A cabinet door of 17 kg hangs on two hinges, each with a removable pin, so 5,000 pins a year. From the top of the upper bearing bush (the datum) downward, the pin passes two plastic bushes of 8 mm bore, which end at 24 mm, and the lower knuckle, which ends at 25 mm; above the datum the upper knuckle is an open bore of 10 mm, 19 mm deep. Someone leaning on the open door loads each pin with 210 N sideways, across the 2 mm between the knuckles. The pin must not drop out or let the door be lifted off, should not show above the knuckle, and sees wet cleaning.

The load is small for an 8 mm bearing. In shear, 210 N over a 7.9 mm shank is 210/49 = 4.3 MPa, so the bushes set the diameter, with 0.1 mm of play. Stainless 304 stands the cleaning.

The head is 9.8 mm in diameter and 8 mm high. It slips into the 10 mm bore, rests on the upper bush and stays 11 mm below the knuckle's top, out of sight. Below, a groove 1 mm wide and 7 mm in diameter starts at 25.6 mm, 0.6 under the lower knuckle, for a DIN 6799 clip. Head and clip together keep the pin in and the door down. A 2 mm tail with a 0.5 mm chamfer leads it through the bushes.

Cold heading suits this shape: the head takes 12.3 mm of wire, about 1.6 diameters, which upsets without buckling. The groove is rolled in, and the pins are then tumbled.

The part in OpenSCAD (millimetres):

```openscad
// Hinge pin.

$fn = 96;

PIN_D = 8;
BUSH_L = 12;

PIN_L = 2 * BUSH_L + 1.6;
PIN_HEAD = [9.8, 8];   // diameter, length
PIN_GROOVE = [7, 1];   // diameter, width
PIN_END = 3;           // groove and tip together
PIN_CHAMFER = 0.5;

// Its head sinks into the long knuckle; the groove takes a DIN 6799 clip, 0.6 under the short knuckle
module hinge_pin() {
    r = (PIN_D - 0.1) / 2;
    r_groove = PIN_GROOVE[0] / 2;
    r_head = PIN_HEAD[0] / 2;
    z_tip = -PIN_L - PIN_END;

    rotate_extrude()
        polygon([
            [0, z_tip],
            [r - PIN_CHAMFER, z_tip],
            [r, z_tip + PIN_CHAMFER],
            [r, -PIN_L - PIN_GROOVE[1]],
            [r_groove, -PIN_L - PIN_GROOVE[1]],
            [r_groove, -PIN_L],
            [r, -PIN_L],
            [r, 0],
            [r_head, 0],
            [r_head, PIN_HEAD[1]],
            [0, PIN_HEAD[1]]
        ]);
}

hinge_pin();
```
